A drill mast slides on a cradle, pushed by a cylinder between the two. The cylinder's foot needs a mounting across the cradle's front end. Datum: the middle of the cradle plate's top face; x across, z up, in mm.

- Cradle plate: 620 wide, 35 thick, below z 0. The new part closes its front edge.
- Two lugs, 25 thick and 72 apart, are welded to the part's front. Their feet reach from z −135 to 45, and the pin is at z −45.
- The cylinder presses the part against the cradle with 140 kN and pulls it away with 80 kN.
- The mast passes above: its underside is at z 55, and two rails hang down to z 30 between x 80 and 200 on each side.
- 20 a year.

The lugs' feet are 180 high, but the cradle plate is only 35 thick. The part has to spread the force from one to the other. A 30 mm plate of S355 does this; it is cut to outline and welded to the cradle's edge.

The mast shapes the top. Between the rails a tongue, 148 wide, rises to z 48. It backs the whole foot of the lugs, with 13 beside them for the weld, and clears the rails by 6 and the mast by 7. Outside the tongue the plate stops at z 0, under the rails.

Below, it is deepest behind the lugs, at z −145, and slopes up to z −45 at the sides, 10 under the cradle plate to leave a ledge for the weld. At 580 wide, the weld sees little from the 80 kN pull.

CAD program (FreeCAD, mm):

```python
"""Cradle end, drawn flat: x across, y up from the cradle plate's top face (the brief's z), z from the lugs' side back to the cradle."""

import FreeCAD as App
import Part
from FreeCAD import Vector

CRADLE_T = 35
CRADLE_X = 310


def both_sides(*points):
    """The right half of an outline, from the bottom up, and its mirror image."""
    return [*points, *[(-x, y) for x, y in points[::-1] if x]]


outline = both_sides((100, -145), (CRADLE_X - 20, -CRADLE_T - 10), (CRADLE_X - 20, 0), (74, 0), (74, 48))
t = 30

corners = [Vector(x, y, 0) for x, y in outline]
flat = Part.Face(Part.makePolygon(corners + corners[:1])).extrude(Vector(0, 0, t))

result = flat
Part.show(result)
```
